- Carries one polyurethane buffer that ends the swing of a wheel arm on an indoor transport robot.
- Datum: the outer side face of a frame rail and the top of the base plate it stands on. Both are mild steel, welded and coated as one frame.
- Buffer: foot 20 mm across, centred 70 mm out from the rail, seated 25 mm above the plate, held by one M4 screw from above.
- The buffer pushes straight down with up to 1 kN when a castor hangs over a hole.
- A sheet wall stands 99 mm out from the rail. Along the rail there is 20 mm free to each side of the buffer's centre.
- Damp floors; 800 needed a year.

The buffer needs a firm seat 25 mm above a plate, beside a rail. A 25 x 25 x 2 mm square tube laid on the plate is exactly that high, so no packing or machining is needed. It is S235, sawn to length, so it welds to rail and plate and is coated with them.

The load goes down through the tube's two side walls. Over the buffer's 20 mm foot they offer 2 x 2 x 20 = 80 mm², so 1 kN makes about 13 MPa.

The top wall works much harder. The tube is 21 mm clear inside, so the whole foot stands between the side walls and bends the wall under it. Taken as hinged on the middles of the side walls, 23 mm apart, the top wall sees 500 x (11.5 - 4.2) = 3650 N mm. The load spreads over some 34 mm of the tube's length; less the 7.4 mm hole, that gives a section of 26.6 x 2² / 6 = 17.7 mm³ and about 205 MPa. S235 yields at 235 MPa, and the tube's stiff corners relieve the wall further, so it holds.

A 2 mm wall is thin for an M4 thread. The top face therefore has a 6 mm hole, countersunk to 7.4 mm, for a blind rivet nut that sits flush under the buffer. It is drilled in a jig, 70 mm from the rail end.

The tube is 98 mm long. That gives a long seam on the plate and stops 1 mm short of the sheet wall.

CAD program (FreeCAD, mm):

```python
"""Pivot brace. The origin is the middle of the end that meets the rail, 12.5 mm above the base plate; z runs out from the rail and y points up."""

import FreeCAD as App
import Part
from FreeCAD import Vector

RIVET_HOLE, RIVET_SINK = 6, 7.4  # blind rivet nut M4, countersunk flush
TUBE, TUBE_WALL, TUBE_R = 25, 2, 3
RAIL_X = 62.5
BRACE_L = 98  # short tubes off the rail, under each arm's two buffers
FRONT_CASTOR = (145, -400)
ARM_X = FRONT_CASTOR[0]


def rounded_box(w, h, length, radius):
    box = Part.makeBox(w, h, length, Vector(-w / 2, -h / 2, 0))
    corners = [e for e in box.Edges if abs(e.CenterOfMass.z - length / 2) < 0.001]
    return box.makeFillet(radius, corners)


def box_tube(w, h, length):
    outer = rounded_box(w, h, length, TUBE_R)
    inner = rounded_box(w - 2 * TUBE_WALL, h - 2 * TUBE_WALL, length, TUBE_R - TUBE_WALL)
    return outer.cut(inner)


BUFFER_RUN = ARM_X - RAIL_X - TUBE / 2  # along its tube
length = BRACE_L

tube = box_tube(TUBE, TUBE, length)

# takes the buffer's rivet nut
top = Vector(0, TUBE / 2, BUFFER_RUN)
down = Vector(0, -1, 0)
hole = Part.makeCylinder(RIVET_HOLE / 2, 2 * TUBE_WALL, top, down)
sink = Part.makeCone(RIVET_SINK / 2, RIVET_HOLE / 2, (RIVET_SINK - RIVET_HOLE) / 2, top, down)
tube = tube.cut(hole).cut(sink)

result = tube.removeSplitter()
Part.show(result)
```
